- Lets one moving end of a scissor roll under its platform, and stops the platform from lifting off.
- Datum: the platform's fixed pivot axis. The roller's axis stays level with it and travels from 955 to 1,395 mm behind it.
- The roller is 66.4 mm in diameter and 21 mm wide, with 5.5 mm bevels at its outer end. The outer ends of the two rollers are 466 mm apart; each needs about 1 mm of side play.
- A platform beam lies above, with its underside 36.5 mm over the datum. It ends 990 mm behind the datum, and its outer face is 237 mm from the middle.
- A short tube, 31.75 mm wide, is welded across the top of this part, centred 1,395 mm behind the datum.
- A long cross tube, also 31.75 mm wide, is welded on top of this part and its twin on the other side, centred 1,250 mm behind the datum. A sheet tread, welded to both parts, fills the space between the platform beams' ends and this tube.
- A fixed ladder begins at 1,443 mm; keep 25 mm away.
- Load: up to 1.6 kN upward from the roller, and 1.15 kN at its rear end of travel.
- Damp air; 600 a year.

The roller pushes up, must not drop out, and needs guiding sideways. A channel on its side does all three. I fold it from 3.04 mm S355 sheet: 73.6 mm high outside, with 26 mm lips. Inside height is 67.5 mm, so the roller has 1.1 mm of play.

S355 is bent to an inside radius of two thicknesses, 6.1 mm. The roller's bevel passes that corner.

Behind the platform beam the channel is a cantilever. With the roller fully back, it bends by 1,150 × 405 / 6,750 = 69 MPa. The depth needed for the roller thus gives ample strength as a beam. The roller pushes beside the web, which would also twist the open channel; the cross tube and the tread hold it upright. The upper lip is the weaker place, since the roller bends it across; the short tube backs it where the lowered scissor rests.

The length is 727 mm. The front 300 mm lies under the beam, for a long weld. The tail ends 22 mm behind the last roller axis and 26 mm from the ladder.

The part in build123d (millimetres):

```python
"""Upper track. x points outward from the platform's middle, y along the track, z up.

The origin is the outer lower corner at mid-length: 237 from the middle, 1053.5 behind the datum and 37.1 below it.
"""

from build123d import *

SHEET = 3.04
TRACK_H = 73.6
TRACK_LIP = 26
UPPER_TRACK_YS = (795, 1522)  # its ends, counted from a line 105 ahead of the datum
UPPER_TRACK_BEND = 2  # inside radius in thicknesses, for S355


def span(ends):
    return ends[1] - ends[0]


def folded(points, t, length, plane=Plane.XZ, inside=1):
    """Sheet folded to a section whose outside runs through points, turning left; the inside radius is in thicknesses."""
    with BuildPart() as piece:
        with BuildSketch(plane):
            with BuildLine():
                FilletPolyline(*points, radius=(inside + 1) * t)
                offset(amount=t, side=Side.LEFT)
            make_face()
        extrude(amount=length / 2, both=True)
    return piece.part


foot = TRACK_LIP
length = span(UPPER_TRACK_YS)
inside = UPPER_TRACK_BEND

result = folded([(-foot, 0), (0, 0), (0, TRACK_H), (-TRACK_LIP, TRACK_H)], SHEET, length, inside=inside)
```
